Two half clamps, this one and its mirror image, join a brace to a drone's landing leg; eight of this half per aircraft make 1,600 a year. The leg is a 25 mm tube that runs through, and the brace an 18 mm tube whose axis meets the leg's at 68.3 degrees and whose end stops 20 mm from it; with the open side of this half facing down and the leg along +x, the brace leaves anticlockwise from +x. M4 bolts square to both tubes pass through the crossing point and through the brace 35 mm out, a hard landing pulls the brace with about 0.8 kN, and the joint lives in mud, sun and spray and must come apart with hand tools.

At 1,600 a year a moulded shell pays for its tool, and glass-filled nylon is stiff enough to grip a tube. The wall is 3.5 mm. The shell covers 26 mm of leg to each side and 46 mm of the brace's line, so 26 mm of the brace is held.

Each half stops 0.5 mm short of the middle plane, so the bolts close on the tubes and not on plastic. They also pin both tubes. Half of the 0.8 kN on a 4 mm bolt over 4.5 mm of depth is 22 MPa, low for this material.

The bosses have hexagonal pockets, 7.25 mm across and 2.5 mm deep, that keep a nut from turning, so one tool is enough. The mouths lean 3 degrees, and everything opens along the bolts for a two-part mould.

The model, in CadQuery:

```python
"""Left brace tee."""

import math
import cadquery as cq


def sin(degrees):
    return math.sin(math.radians(degrees))


def cos(degrees):
    return math.cos(math.radians(degrees))


def tan(degrees):
    return math.tan(math.radians(degrees))


X = cq.Vector(1, 0, 0)
Z = cq.Vector(0, 0, 1)
CLEAR = {3: 3.4, 4: 4.5, 5: 5.5, 6: 6.6}

LEG_LEAN = 31.5
LEG_D, BRACE_D = 25, 18
TEE_ANGLE = math.degrees(math.acos(sin(LEG_LEAN) * cos(45)))
TEE_RUN, TEE_WALL, TEE_GAP, TEE_DRAFT, TEE_SEAT = 26, 3.5, 1, 3, 17
TEE_POCKET = (7.25, 2.5)  # holds an M4 nut from turning
BRACE_TEE = (BRACE_D, 20, 46)


def tee_bolt(tee):
    return (tee[1] + tee[2]) / 2 + 2


BRANCH = cq.Vector(cos(TEE_ANGLE), sin(TEE_ANGLE), 0)


def branch_seat(tee):
    return tee[0] / 2 + TEE_WALL + 1


def tee_tubes(tee, wall, run, branch):
    """The run and the branch, so much thicker than the tubes in them."""
    side = (
        cq.Workplane(cq.Plane((0, 0, 0), (0, 0, -1), BRANCH))
        .circle(tee[0] / 2 + wall - 0.01)
        .extrude(branch)
    )
    return cq.Workplane("YZ").circle(LEG_D / 2 + wall).extrude(run, both=True).union(side)


tee = BRACE_TEE

shell = tee_tubes(tee, TEE_WALL, TEE_RUN + 1, tee[2] + 1)
bores = tee_tubes(tee, 0, 2 * TEE_RUN, 2 * tee[2])
bolts = [(BRANCH * r, seat) for r, seat in ((0, TEE_SEAT), (tee_bolt(tee), branch_seat(tee)))]

for at, seat in bolts:
    boss = cq.Solid.makeCone(6.4, 5.7, 4 + TEE_POCKET[1], at + Z * (seat - 4), Z)
    pocket = (
        cq.Workplane(cq.Plane(at + Z * seat, BRANCH, Z))
        .polygon(6, TEE_POCKET[0] / cos(30))
        .extrude(TEE_POCKET[1])
    )
    shell = shell.union(cq.Workplane(obj=boss)).cut(pocket)

upper = cq.Workplane("XY", origin=(0, 0, TEE_GAP / 2)).box(200, 200, 50, centered=(True, True, False))
shell = shell.cut(bores).intersect(upper)

for along, end in ((X, TEE_RUN), (X * -1, TEE_RUN), (BRANCH, tee[2])):
    trim = (
        cq.Workplane(cq.Plane(along * end, normal=along + Z * tan(TEE_DRAFT)))
        .circle(LEG_D / 2 + TEE_WALL + 1)
        .extrude(TEE_WALL)
    )
    shell = shell.cut(trim)

for at, seat in bolts:
    shell = shell.cut(cq.Workplane("XY", origin=at.toTuple()).circle(CLEAR[4] / 2).extrude(seat))

result = shell
```
